A tether drum has two flanges whose inner faces must stay 290 mm apart, and a loose core tube of 114 mm bore between them, 289.4 mm long. Four of these parts, 600 a year, join the flanges inside the core: M4 screws come through each flange on a 53 mm radius, and M4 screws through the core's wall, 20 mm from each flange, must find a thread in them. They carry the winding torque of about 8 N m to the core from one flange, which the crank turns, and the drum is often wet with sea water.

The spacing has to come from these parts, since the core is 0.6 mm short and cannot set it. So each is a plain rod sawn to 290 mm, its ends tapped M4, 10 mm deep.

A diameter of 8 mm makes the rod touch the core's wall: 53 + 4 = 57 mm, half the bore. The core's screws then pull metal onto metal without denting the tube. Two M4 threads go right across the rod, 20 mm from its ends, and 2 mm of metal stays on each side of them. A 6 mm rod would leave only 1 mm.

The four core screws next to the crank's flange take nearly all the torque at a radius of about 60 mm, which is 8,000/60/4 = 33 N each; the four at the far end add little. Aluminium 6061-T6 is ample for that and keeps the reel light. The screws are stainless steel, and in sea water the bare aluminium would corrode round them, so they are set in jointing compound.

CAD program (CadQuery, mm):

```python
"""Tie rod."""

import cadquery as cq

DRUM_W = 290
PITCH = {2.5: 0.45, 3: 0.5, 4: 0.7, 5: 0.8, 6: 1, 8: 1.25}
SIDES = (-1, 1)


def end_holes(body, m, depth):
    """Tapped holes in both ends of a bar."""
    pitch = PITCH[m]
    for end in ("<Z", ">Z"):
        body = body.faces(end).workplane(origin=(0, 0, 0)).cboreHole(m - pitch, m, depth, depth + 3 * pitch)
    return body


TIE_D = 8
CORE_SCREW_Z = DRUM_W / 2 - 20


def make_tie_rod():
    rod = cq.Workplane("XY").circle(TIE_D / 2).extrude(DRUM_W / 2, both=True)
    rod = end_holes(rod, 4, 10)
    threads = (
        cq.Workplane("YZ")
        .pushPoints([(0, side * CORE_SCREW_Z) for side in SIDES])
        .circle(4 / 2)
        .extrude(TIE_D, both=True)
    )
    return rod.cut(threads)


result = make_tie_rod()
```
